- The upstream half of a water-driven valve in a pool cleaner's hose; it must open for cleaning.
- Datum: the joint with the other half; upstream negative (mm).
- Other half: a spigot 82.6 across enters 5.5 deep, with an O-ring of 82 × 2 round it at the joint. Its flange rests on this piece.
- A threaded ring, M92 × 2, pulls the halves together from 0 to −12.
- A gear carrier, 81.7 across, is cemented in with its upstream face at −42. Its middle, 31 across, reaches to −53.
- Supply hose: corrugated, 28 bore, on the axis.
- 0.9 bar inside: 523 N pushes the halves apart. Flow 69 L/min.
- Lies in the pool, in chlorinated water and sun.
- 40,000 a year.

The case is a cup that narrows to a hose barb, 96 mm long in all, moulded in ASA. Pressure asks little of it: 0.09 × 43 / 1.8 = 2.2 MPa where it is thinnest, between the thread and the seal's groove.

At the mouth a groove of 86 × 2.7 mm leaves 1.7 mm for the 2 mm O-ring, a squeeze of about 15%. The seal works on the spigot's side, so it does not depend on how hard the ring is tightened.

The rim thickens to 92 mm for the thread. It is moulded with stock, then turned and threaded on a lathe, which keeps mould lines off the thread and gives a true rim. A step at −42 stops the carrier at its depth. Beyond it a cone leads to the inlet and leaves room for the carrier's middle.

The barb is 28.4 mm across and 20 mm long, with a 0.7 mm bead. Two slides form it.

The model, in CadQuery:

```python
"""Valve inlet case."""

import cadquery as cq

STEM_D = 29.8
WAY_D = 23
GLAND_H = 2.7
BARB_D = 28.4
BARB_L = 20
BARB_BEAD = 0.7
CASE_D = 92
CASE_BORE = 83
CASE_DEPTH = 42
CASE_CONE = 30
CASE_THREAD_L = 12


def barb_outside(root, way):
    """A barb for the feed hose, from its root to its tip."""
    r = BARB_D / 2
    return [
        (r, root),
        (r, root + way * (BARB_L - 6)),
        (r + BARB_BEAD, root + way * (BARB_L - 5.3)),
        (r + BARB_BEAD, root + way * (BARB_L - 4)),
        (r - 0.7, root + way * BARB_L),
    ]


INLET_BARB_AT = -CASE_DEPTH - CASE_CONE - 4
CASE_GLAND_D = CASE_BORE + 3
CARRIER_Z = -CASE_DEPTH

r, room, neck = CASE_D / 2, CASE_BORE / 2, -CASE_DEPTH - CASE_CONE

shoulder = (room + 2.3, -CASE_DEPTH - 4)
stem_top = (STEM_D / 2 + 0.4, neck)
way_top = (WAY_D / 2 + 0.5, neck + 1.5)

points = [
    (CASE_GLAND_D / 2, 0),
    (r - 0.8, 0),
    (r, -0.8),
    (r, -CASE_THREAD_L),
    (room + 2.8, -CASE_THREAD_L - 1.5),
    shoulder,
    stem_top,
    (STEM_D / 2, INLET_BARB_AT),
    *barb_outside(INLET_BARB_AT, -1),
    (WAY_D / 2, INLET_BARB_AT - BARB_L),
    way_top,
    (room - 2.6, -CASE_DEPTH - 3),
    (room - 2, CARRIER_Z),
    (room - 0.6, CARRIER_Z),
    (room, -GLAND_H),
    (CASE_GLAND_D / 2, -GLAND_H),
]

profile = cq.Sketch().polygon(points + points[:1])
for corner, radius in [(shoulder, 14), (stem_top, 5), (way_top, 7)]:
    profile = (
        profile.reset()
        .vertices(cq.selectors.NearestToPointSelector((*corner, 0)))
        .fillet(radius)
    )
profile.reset()

case = cq.Workplane("XZ").placeSketch(profile).revolve(360, (0, 0, 0), (0, 1, 0))

result = case
```
